The lid of a small table-top air unit needs a front: something that covers its top, lets the keys through and hides the display until it lights.

- The lid's flat top is 99 x 65 mm, with corners of about 15.5 mm radius. The lid is light grey, and can be recessed to suit.
- From its centre, three keys stand at x = -38 mm and y = -17, 0 and 17 mm. They are 9, 11 and 9 mm across and must move freely.
- Two digits shine through a window of 13 x 18 mm, centred at x = 8, y = 0. The window must be covered and look dark when off.
- Wiped clean at home; pressed by fingers daily.
- 30,000 a year.

A smoked, transparent sheet does the hiding: the digits shine through it, and unlit they vanish behind it. So the panel needs no separate lens, and it simply runs on over the display window, which also keeps dust out. The light grey lid would show through as well, though, and leave the window as a darker patch. So the sheet's back is printed opaque black, under the adhesive, everywhere but at the window.

I use adhesive polycarbonate film, 0.5 mm thick, cut with its holes in one stroke of a steel-rule die. It measures 97 x 63 mm with 15 mm corners. That leaves about 1 mm of the lid's flat top all round, enough for a shallow recess that protects the film's edge from being picked up.

The key holes are 9.5, 11.5 and 9.5 mm, a gap of 0.25 mm round each key, so that the keys don't rub.

The model, in build123d:

```python
"""Face panel."""

from build123d import *

FACE_L, FACE_W, FACE_R, FACE_T = 97, 63, 15, 0.5
KEY_X, KEY_PITCH, KEY_DS, KEY_PLAY = -38, 17, (9, 11, 9), 0.5
KEYS = [(KEY_X, KEY_PITCH * (k - 1)) for k in range(3)]

with BuildPart() as face:
    with BuildSketch():
        RectangleRounded(FACE_L, FACE_W, FACE_R)
        for at, d in zip(KEYS, KEY_DS):
            with Locations(at):
                Circle((d + KEY_PLAY) / 2, mode=Mode.SUBTRACT)
    extrude(amount=FACE_T)

result = face.part
```
